Carrier for the electronics in a sealed housing; it also takes their 58 W to the walls. Datum: x aft from the first piers, y from the centreline to starboard.

- Eight wall piers, M4 threads at x 0, 240, 480, 590 and y ±96.5. Walls at y ±103.
- At depth each wall comes in by up to 0.6 mm. The gyro must keep its heading.
- Boards, on pressed standoffs at their corners, 5 mm in from the edges: three 90 x 150 at x 0, 96, 192; one 130 x 176 at x 305, with two more at y -14; one 100 x 30 at x 422, y 85.
- Units, each on two M4 screws spaced along y: contactor (410, -42), 30 apart; fuse (410, 38), 40; computer (496, 0), 100; gyro (588, 42), 60; fibre switch (586, -44), 30.
- Battery leads rise at x 385 to 401, y -4.5. The cables of the pulser, the charge gauge and the leak sensor rise at x 414 to 424, y -12 to -4. The battery's top is 5 mm below the piers.
- 12 a year.

A flat 3 mm plate of 5052-H32, 702 x 203 mm, carries everything and spreads the heat. With 29 W flowing to each side over some 50 mm, the drop is 29 × 0.05 / (138 × 0.003 × 0.70) = 5 K, before the heat crowds into the piers.

Held at all eight piers, the plate would be squeezed as the walls come in, and the gyro would turn with it. So only the two end piers to starboard get round 4.5 mm holes. They move alike, which keeps the heading. The other six places are slots open to the plate's edge, 5.5 mm wide for shoulder screws, with 1.5 mm of travel. The two walls together close by 1.2 mm at most. The same 1.5 mm is left between plate and wall.

A 78 x 20 mm window lets the battery leads and the three cables up. The plate stays flat below, as there are only 5 mm over the battery. Laser cutting makes all holes and slots in one setting.

CAD program (build123d, mm):

```python
"""Chassis. x runs aft, with the first piers at x = 690, and y to starboard; the top face lies on z = 0."""

from math import acos, sin, tan
from build123d import *

SIDES = (-1, 1)
CLEAR = {3: 3.4, 4: 4.5, 5: 5.5, 6: 6.6, 8: 9, 10: 11, 12: 13}
HOUSING_Y = 110
WALL = 7
PIER_X = (690, 930, 1170, 1280)
CHASSIS_SCREWS = [(x, s * 96.5) for x in PIER_X for s in SIDES]
CHASSIS_FAST = [(x, y) for x, y in CHASSIS_SCREWS if y > 0 and x in (PIER_X[0], PIER_X[-1])]
CHASSIS_SLIDING, CHASSIS_PLAY = [p for p in CHASSIS_SCREWS if p not in CHASSIS_FAST], 1.5
CHASSIS_X, CHASSIS_Y, CHASSIS_T = (624, 1326), HOUSING_Y - WALL - CHASSIS_PLAY, 3
CHASSIS_SLOT = (1064, 1142, -15, 5)
BOARDS = {"Drive board": (90, 150), "Power board": (130, 176), "Interlock board": (100, 30)}
BOARD_HOLES = {name: [(sx * (w / 2 - 5), sy * (h / 2 - 5)) for sx in SIDES for sy in SIDES] for name, (w, h) in BOARDS.items()}
BOARD_HOLES["Power board"] += [(s * 60, -14) for s in SIDES]
DRIVE_BOARD_X, POWER_BOARD_X = (690, 786, 882), 995
INTERLOCK_AT = (1112, 85)
INSTRUMENTS = {"Contactor": ((1100, -42), (50, 50, 58), 30), "Main fuse": ((1100, 38), (28, 62, 30), 40), "Computer": ((1186, 0), (84, 130, 46), 100),
               "Gyro": ((1278, 42), (88, 88, 72), 60), "Fibre converter": ((1276, -44), (64, 52, 26), 30)}


class Outline(BaseSketchObject):
    """A closed polygon whose corners are rounded by r, or by their own third number."""

    def __init__(self, corners, r=0, mode=Mode.ADD):
        if sum(a[0] * b[1] - a[1] * b[0] for a, b in zip(corners, [*corners[1:], corners[0]])) < 0:
            corners = corners[::-1]
        points, ends, edges = [Vector(*c[:2]) for c in corners], [], []
        for k, p in enumerate(points):
            radius = corners[k][2] if len(corners[k]) > 2 else r
            a, b = (points[k - 1] - p).normalized(), (points[(k + 1) % len(points)] - p).normalized()
            half = acos(max(-1, min(1, a.dot(b)))) / 2
            back = radius / tan(half)
            middle = p + (a + b).normalized() * (radius / sin(half) - radius) if radius else None
            ends.append((p + a * back, middle, p + b * back))
        for (start, middle, end), following in zip(ends, [*ends[1:], ends[0]]):
            if middle:
                edges.append(Edge.make_three_point_arc(start, middle, end))
            if (end - following[0]).length > 1e-6:
                edges.append(Edge.make_line(end, following[0]))
        super().__init__(Face(Wire(edges)), 0, None, mode)


def box(x0, x1, y0, y1):
    return [(x0, y0), (x1, y0), (x1, y1), (x0, y1)]


def holes(d, points):
    """Holes in the open sketch."""
    with Locations(*points):
        Circle(d / 2, mode=Mode.SUBTRACT)


def standoffs(board, x, y):
    return [(x + u, y + v) for u, v in BOARD_HOLES[board]]


BOARD_PLACES = [*[("Drive board", x, 0) for x in DRIVE_BOARD_X], ("Power board", POWER_BOARD_X, 0), ("Interlock board", *INTERLOCK_AT)]


def instrument_screws(name):
    (x, y), _, apart = INSTRUMENTS[name]
    return [(x, y + s * apart / 2) for s in SIDES]


with BuildPart() as part:
    with BuildSketch():
        Outline(box(*CHASSIS_X, -CHASSIS_Y, CHASSIS_Y), 5)
        Outline(box(*CHASSIS_SLOT), 6, Mode.SUBTRACT)
        holes(CLEAR[4], CHASSIS_FAST)
        with Locations(*[(x, CHASSIS_Y * SIDES[y > 0]) for x, y in CHASSIS_SLIDING]):
            SlotCenterToCenter(2 * (CHASSIS_Y - CHASSIS_FAST[0][1] + CHASSIS_PLAY), CLEAR[5], rotation=90, mode=Mode.SUBTRACT)
        holes(4.2, [p for place in BOARD_PLACES for p in standoffs(*place)])
        holes(CLEAR[4], [p for name in INSTRUMENTS for p in instrument_screws(name)])
    extrude(amount=-CHASSIS_T)

result = part.part
```
